On the sloping spine behind the rider's back there is an opening 296 mm long and 56 mm wide, with 12 mm corners. Please design the dark panel that fills it and carries two push switches for the attendant.

All positions run down the slope from the upper fixing thread, on the centre line. The opening starts 48 mm above that thread. A second M4 thread lies at 115 mm. The switches go at 35 and 65 mm; each has a 7 mm threaded neck, a 9.5 mm body behind, and suits a 3 mm wall. A flat metal frame supports the panel from behind, with a window 32 mm wide from 22 to 98 mm. The frame itself runs from 28 mm above the upper thread to 192 mm below it.

Warm air under the cover should escape here through at least 300 mm². A thumb may press with 50 N. The panel lives outdoors and must come off for service. Two a year.

A flat, dark part with small holes, wanted twice a year, is a laser job. I use 3 mm aluminium sheet, 5052-H32, because the switches are made for that thickness. It is anodised black after cutting, so that the edges are dark too.

The panel is 292 × 54 mm with 12 mm corners. That leaves about 2 mm at the ends and 1 mm at the sides, enough for a formed cover that varies a little.

Two 4.5 mm holes take M4 screws, and two 7.1 mm holes take the switches. Three slots of 4 × 30 mm give about 350 mm² for air. They sit together below the switches, over the frame's window, so nothing blocks them.

Over the 32 mm window, 50 N bends the panel with 0.4 N m. The strip between the switch holes is about 23 mm wide, which gives some 12 MPa. Even acrylic would take that, and the frame supports the panel round the window.

Two other places rule out acrylic, which would need no finish. The bars between the slots are only 4 mm wide: 50 N on one of them gives about 67 MPa, and acrylic breaks at about 70. The lowest 54 mm of the panel hang free below the frame: 50 N at the tip gives 2.7 N m, or 33 MPa, and an acrylic end would dip some 17 mm. The aluminium yields only at about 190 MPa, and its end dips less than 1 mm.

The model, in CadQuery:

```python
"""Switch panel. The origin is the middle of its back face, +x runs down the slope and +z outward; the upper fixing hole, the brief's datum, is at x = -100."""

import cadquery as cq

CLEAR = {3: 3.4, 4: 4.5, 5: 5.5, 6: 6.6, 8: 9, 10: 11}

STRIP = (292, 54, 3)  # aluminium sheet 5052-H32, anodised black after cutting: acrylic is too weak between the vents
STRIP_SCREWS, STRIP_SWITCHES = (-100, 15), (-65, -35)
STRIP_VENTS, STRIP_VENT = (-23, -15, -7), (4, 30, 1.5)

length, width, r = STRIP_VENT
windows = (
    cq.Workplane("XY")
    .pushPoints([(u, 0) for u in STRIP_VENTS])
    .rect(length, width)
    .extrude(STRIP[2])
    .edges("|Z")
    .fillet(r)
)

result = (
    cq.Workplane("XY")
    .rect(*STRIP[:2])
    .extrude(STRIP[2])
    .edges("|Z")
    .fillet(12)
    .cut(windows)
    .faces(">Z")
    .workplane(origin=(0, 0, 0))
    .pushPoints([(x, 0) for x in STRIP_SCREWS])
    .hole(CLEAR[4])
    .faces(">Z")
    .workplane(origin=(0, 0, 0))
    .pushPoints([(x, 0) for x in STRIP_SWITCHES])
    .hole(7.1)
)
```
